This is the upper half of a greased worm gearbox that spins and lifts a robot's mop; x and y start at the mop's axis, z at the floor, and the case splits at z 35. Inside are a wheel of 33.6 mm diameter and 5 mm width with a 17 mm shoulder up to z 39.1 and a 12 mm journal rising to z 42, a worm of 11.2 mm along x at y 20.8, its 10 x 4 mm bearing at x -11.6 to -7.6, and a 24.4 mm motor with its face at x 18 and a 27 x 12 x 1 mm plate on it. On top it carries a lift gearmotor, 12 x 10 x 28 mm, lying from y 23 to 51 at z 50.2, whose 9.6 mm crank finger, at y 19 to 22, must stop level on either side with up to 0.25 N m. Screws of 2.9 mm pass to the chassis at (-16.5, -16), (30, 3.2) and (22, 38.4), 2.2 mm ones to the lower half at (38.4, 4.4) and (38.4, 37.2); a tray lies above z 61.6, and 300,000 are needed a year.

Splitting the case through the worm's axis means that wheel, worm, bearing and motor are all laid in from above, and this half then closes over them. I mould it in PA6, which stands the grease and gives a good running surface for the wheel's journal.

Walls are 1.8 mm and follow the contents: a low round roof over the wheel, a higher box over the worm, half a cradle round the motor. A slot takes the motor's plate and stops the motor turning. Half a seat holds the bearing against the worm's thrust. A collar up to z 43 guides the journal with about 0.1 mm of play all round.

The box's roof carries a shelf with saddles and cheeks for the lift motor, and two bosses for a strap over it. Two posts at x ±8.5 end at z 48.7, where the 3 mm thick finger lands level. At 0.25 N m each sees about 29 N, straight down its length. Every shape opens up or down, without slides. Three walls can only be formed from below: the box's walls near y 29, under the shelf, and near x 12.2, close beside it, and the corner of its end near x -8, from y 27.8 where the shelf begins. Leaning inward toward the top like the others, they would trap the steel by about 0.08 mm, so they lean 0.7 degrees the other way from the split up to the shelf's underside at z 41.3. This sets the first two back 0.2 mm and the corner up to 0.5 mm at the split, where 1.7 mm of wall is left, and takes 0.1 mm off the foot of the bearing's seat, which the same steel passes.

The part in build123d (millimetres):

```python
"""Right mop cover."""

import math
from build123d import *

SIDES = (1, -1)  # right, left
CUT = Mode.SUBTRACT
DRAFT = 0.7  # degrees, on moulded walls that name no other
SKIN = 2  # screw lugs, and the wall round the bearing
THIN = 1.8  # gear cases


def pairs(*points):
    """Each point on the right, then on the left."""
    return [(side * x, y) for x, y in points for side in SIDES]


PILOT, CLEAR, BOSS = 2.3, 3.2, 6.4  # 2.9 mm
SMALL_PILOT, SMALL_CLEAR, SMALL_BOSS = 1.7, 2.4, 5  # 2.2 mm
MOTOR_R = 12.2
WORM_Z = 35
WORM_MOTOR_X = 18
WORM_MODULE = 0.8
WORM_D = 9.6
WORM_WHEEL_TEETH = 40
WORM_Y = (WORM_D + WORM_MODULE * WORM_WHEEL_TEETH) / 2
WORM_STEPS = (-11.6, -6, 6, 14)  # spigot, thread, neck
WORM_BEARING_D = 10
WORM_BEARING_W = 4
WORM_SHOULDER = WORM_STEPS[0] + WORM_BEARING_W
MOP_SCREWS, STRAP_SCREWS = [(-16.5, -16), (30, 3.2), (22, 38.4)], pairs((8.6, 34))
CASE_SCREWS = [(38.4, WORM_Y + s * 16.4) for s in SIDES]
MOTOR_PLATE = (27, 12, 1)  # keys the motor into both halves
CRANK_Z = 50.2
LIFT_MOTOR_Y = 23
CRANK_FINGER, CRANK_FINGER_W = 9.6, 3  # it lands on a post at each end of the half turn


def rect(x0, x1, y0, y1, r=0):
    with BuildSketch() as s:
        with Locations(((x0 + x1) / 2, (y0 + y1) / 2)):
            RectangleRounded(abs(x1 - x0), abs(y1 - y0), r) if r else Rectangle(abs(x1 - x0), abs(y1 - y0))
    return s.sketch


def rects(points, w, l, r=0):
    """Rectangles about points (x, y) or (x, y, turn)."""
    with BuildSketch() as s:
        with Locations(*[Pos(p[0], p[1]) * Rot(0, 0, p[2] if len(p) > 2 else 0) for p in points]):
            RectangleRounded(w, l, r) if r else Rectangle(w, l)
    return s.sketch


def discs(points, d):
    with BuildSketch() as s:
        with Locations(*points):
            Circle(d / 2)
    return s.sketch


def disc(r, x=0, y=0):
    return discs([(x, y)], 2 * r)


def poly(*points):
    turning = sum(a[0] * b[1] - a[1] * b[0] for a, b in zip(points, points[1:] + points[:1]))
    with BuildSketch() as s:
        Polygon(*(points if turning > 0 else points[::-1]), align=None)
    return s.sketch


def ahead(y):
    return rect(-300, 300, y, 300)


def extruded(sketch, z0, z1, draft=DRAFT, on=Plane.XY):
    """The sketch from z0 to z1 over a plane, narrowing toward z1 by the draft."""
    solids = []
    for face in sketch.faces():
        solid = Solid.extrude(face, (0, 0, z1 - z0))
        if draft:
            walls = [f for f in solid.faces() if f.bounding_box(optimal=False).size.Z > abs(z1 - z0) / 2]
            solid = solid.draft(walls, Plane((0, 0, 0), z_dir=(0, 0, z1 - z0)), draft)
        solids.append(solid.moved(on.location * Pos(0, 0, z0)))
    return solids


def pad(sketch, z0, z1, draft=DRAFT, on=Plane.XY):
    add(extruded(sketch, z0, z1, draft, on))


def pocket(sketch, z0, z1, draft=DRAFT, on=Plane.XY):
    add(extruded(sketch, z0, z1, draft, on), mode=CUT)


def plate(sketch, z0, z1, on=Plane.XY):
    pad(sketch, z0, z1, 0, on)


def pierce(sketch, z0, z1, on=Plane.XY):
    pocket(sketch, z0, z1, 0, on)


def pilots(points, mouth, end, d=PILOT):
    """Cored holes for thread-forming screws, each with a lead-in; deep ones taper."""
    way, deep = math.copysign(1, end - mouth), abs(end - mouth) > 6.9
    add(extruded(discs(points, d + 0.1 * deep), mouth, end, 0.55 * deep) + extruded(discs(points, d + 0.7), mouth, mouth + 0.5 * way, 35.5), mode=CUT)


def bosses(points, z0, z1, d=BOSS, hole=PILOT, depth=None):
    """Screw bosses that stand on z0 and are open at z1."""
    pad(discs(points, d + 2 * abs(z1 - z0) * math.tan(math.radians(DRAFT))), z0, z1)
    pilots(points, z1, z0 if depth is None else z1 - math.copysign(depth, z1 - z0), hole)


FRONTAL = Plane((0, 0, 0), x_dir=(-1, 0, 0), z_dir=(0, 1, 0))  # sketches in (-x, z), heights along +y
ALONG_WORM = Plane((0, WORM_Y, WORM_Z), x_dir=(0, 1, 0), z_dir=(1, 0, 0))
WORM_WHEEL_R = WORM_MODULE * (WORM_WHEEL_TEETH / 2 + 1)
WHEEL_ROOM, WORM_ROOM = 4.2, 6.3  # each way from the split


def mop_rooms(way):
    """Room for wheel, worm, screw heads, motor plate, motor and the worm's bearing."""
    rim, slot, face = WORM_Z, MOTOR_PLATE[0] / 2 + 0.15, WORM_MOTOR_X
    return [
        *extruded(disc(WORM_WHEEL_R + 0.8), rim, rim + way * WHEEL_ROOM),
        *extruded(rect(WORM_STEPS[1] - 0.2, face - 2, WORM_Y - WORM_ROOM, WORM_Y + WORM_ROOM) + rect(face - 3.9, face - 0.5, WORM_Y - 11.6, WORM_Y + 11.6), rim, rim + way * WORM_ROOM),
        *extruded(rect(face - MOTOR_PLATE[2] - 0.12, face + 0.1, WORM_Y - slot, WORM_Y + slot), rim, rim + way * (MOTOR_PLATE[1] / 2 + 0.05), 0.55),
        extruded(disc(MOTOR_R + 0.1), face - 1, face + 26, 0, ALONG_WORM)[0] & extruded(rect(face - 0.25, 60, 0, 50), rim, rim + way * 20)[0],
        extruded(disc(4.1), WORM_STEPS[0] - 1, WORM_STEPS[1], 0, ALONG_WORM)[0] & extruded(rect(WORM_STEPS[0] - 0.7, 0, 0, 50), rim, rim + way * 20)[0],
        extruded(disc(WORM_BEARING_D / 2 + 0.01), WORM_STEPS[0] - 1, WORM_STEPS[1], 0, ALONG_WORM)[0]
        & extruded(rect(WORM_STEPS[0] - 0.06, WORM_SHOULDER + 0.06, 0, 50), rim, rim + way * 20, 0.55)[0],
    ]


def mop_half(way):
    """One half of the split gear case, from the worm's axis down (-1) or up (1)."""
    rim, slot = WORM_Z, MOTOR_PLATE[0] / 2 + 0.1
    half = extruded(ahead(-100), rim, rim + way * 30, 0)[0]
    pad(disc(WORM_WHEEL_R + 0.8 + THIN), rim, rim + way * (WHEEL_ROOM + THIN))
    add(extruded(disc(WORM_BEARING_D / 2 + SKIN), WORM_STEPS[0] - 3, WORM_STEPS[1], 0, ALONG_WORM)[0] & extruded(rect(WORM_STEPS[0] - 2.5, 0, 0, 50), rim, rim + way * 20)[0])
    pad(rect(WORM_STEPS[1] - 2, WORM_MOTOR_X - 1, WORM_Y - 8.2, WORM_Y + 8.2, 1), rim, rim + way * (WORM_ROOM + THIN))
    pad(rect(WORM_MOTOR_X - 5.8, WORM_MOTOR_X + 2, WORM_Y - slot - THIN, WORM_Y + slot + THIN, 1), rim, rim + way * (WORM_ROOM + THIN))
    cradle = extruded(disc(MOTOR_R + THIN + 0.1), WORM_MOTOR_X - 3, WORM_MOTOR_X + 25, 0, ALONG_WORM)[0]
    add(cradle & extruded(rect(WORM_MOTOR_X - THIN - 0.2, WORM_MOTOR_X + 24, 0, 50), rim, rim + way * 20)[0] & half)
    plate(discs(MOP_SCREWS, 7.6) + poly((-19, -13.2), (-13.8, -18.6), (-10, -14), (-14, -10)) + rect(26.2, 33.8, 3.2, 8) + rect(18.2, 25.8, 33.5, 38.4), rim, rim + way * SKIN)
    pad(rects(CASE_SCREWS, SMALL_BOSS, 6.6, 1.5), rim, rim + way * (SKIN if way > 0 else 6))
    add(mop_rooms(way), mode=CUT)
    pierce(discs(MOP_SCREWS, CLEAR), rim - SKIN, rim + SKIN)


def lift_shelf():
    return rect(-11.6, 11.6, WORM_Y + 7, LIFT_MOTOR_Y + 25, 1)


def under_shelf():
    # Room for the steel that forms the shelf's underside, and the box's walls beside it
    front, back = WORM_Y + 6.9, LIFT_MOTOR_Y + 25.2
    end, side, beside = WORM_STEPS[1] - 1.8, WORM_Y + 8, WORM_MOTOR_X - 5.6
    return poly((-15, front), (end, front), (end + 0.7, side), (beside, side), (beside, back), (-15, back))


roof = WORM_Z + WORM_ROOM + THIN
with BuildPart() as p:
    mop_half(1)
    pad(disc(8), WORM_Z + 5, 43)
    pocket(disc(6.14), WORM_Z + WHEEL_ROOM, 43, 0.55)
    pierce(discs(CASE_SCREWS, SMALL_CLEAR), WORM_Z, WORM_Z + SKIN)
    pocket(under_shelf(), WORM_Z, roof - THIN)  # these walls open downward
    # shelf, cheeks and saddles for the lift motor; the saddles catch the corners of its gearbox and encoder
    plate(lift_shelf(), roof - THIN, roof)
    pad(rects([(0, LIFT_MOTOR_Y + 3)], 12, 1.6), roof, CRANK_Z - 5)
    pad(rects([(0, LIFT_MOTOR_Y + 9.9)], 16, 1.7) + rects([(0, LIFT_MOTOR_Y + 23.1)], 12, 1.7), roof, CRANK_Z - 2.5)
    pierce(disc(6.05, 0, CRANK_Z) & ahead(CRANK_Z - 5), LIFT_MOTOR_Y + 8, LIFT_MOTOR_Y + 25, FRONTAL)
    pad(rects(pairs((6.95, LIFT_MOTOR_Y + 3), (6.95, 41)), 1.8, 4), roof, CRANK_Z)
    pad(rects(pairs((CRANK_FINGER - 1.1, LIFT_MOTOR_Y - 2.3)), 2.6, 3.8), roof - THIN + 0.1, CRANK_Z - CRANK_FINGER_W / 2)  # the crank's two stops
    bosses(STRAP_SCREWS, roof, CRANK_Z + 5, SMALL_BOSS - 0.2, SMALL_PILOT, 6.8)

result = p.part
```
